- We need a foot for the knee end of an ankle exerciser's drive housing. Two support it on a table or bedside board when the leg section lies level.
- Housing floor: 1.5 mm painted steel with a 10 mm hole, its centre 11 mm from the floor's end. The foot mustn't stick out past that end.
- With the leg section level, the floor's underside is 12 mm above the table.
- Load: about 50 N on each foot.
- The leg section is often raised and set down again. The foot then hangs free and must stay in place.
- It must not mark furniture or slide easily, and it gets wiped with a damp cloth.
- 4,000 a year, fitted by hand.

A foot that hangs free half the time needs to grip the sheet from both sides. This one is a single EPDM piece with a mushroom head that is pulled through the hole, so it needs no screw or glue.

The neck matches the hole and sheet: 10 mm in diameter and 1.5 mm long. The head is 12 mm across, which leaves a 1 mm lip all round, and its top is rounded to ease it through. Below the floor the body is 12 mm high, the height to be filled. It is 18 mm wide at the top, which keeps it 2 mm inside the floor's end, and tapers toward the table. The flat underside is about 12 mm across, so 50 N presses with 0.4 MPa.

The neck is an undercut. The mould therefore parts through the foot's axis, and the piece comes out sideways.

The part in OpenSCAD (millimetres):

```openscad
// Housing foot.

$fn = 96;

AXIS_Z = 150;  // ankle axis above the table
FOOT_HOLE = 10;
FOOT_HEAD = 12;
FOOT_HEAD_H = 3;
FOOT_D = 18;
HOUSING_T = 1.5;
HOUSING_Z = -138;  // underside of the housing's floor, from the ankle axis

function polar(r, angle, centre = [0, 0]) =
    [centre.x + r * cos(angle), centre.y + r * sin(angle)];

// Heading of the straight run from one mark [x, y, radius] to the next.
function heading(a, b) =
    atan2(b.y - a.y, b.x - a.x) - asin((b.z - a.z) / norm([b.x - a.x, b.y - a.y]));

// The closed outline through a row of marks, counterclockwise.
module outline(marks, steps = 24) {
    n = len(marks);
    polygon([
        for (i = [0 : n - 1])
            let (
                m = marks[i],
                start = heading(marks[(i + n - 1) % n], m),
                turn = (heading(m, marks[(i + 1) % n]) - start + 360) % 360,
                last = m.z > 0 ? steps : 0
            )
            for (k = [0 : last]) polar(m.z, start - 90 + turn * k / steps, m)
    ]);
}

height = AXIS_Z + HOUSING_Z;
sheet = HOUSING_T;

module foot() {
    rotate_extrude()
        outline([
            [0, -height, 0],
            [FOOT_D / 2 - 1.5 - height / 8, 1.5 - height, 1.5],
            [FOOT_D / 2, 0, 0],
            [FOOT_HOLE / 2, 0, 0],
            [FOOT_HOLE / 2, sheet, 0],
            [FOOT_HEAD / 2, sheet, 0],
            [FOOT_HEAD / 2 - 3, sheet + FOOT_HEAD_H - 2.5, 2.5],
            [0, sheet + FOOT_HEAD_H, 0]
        ]);
}

foot();
```
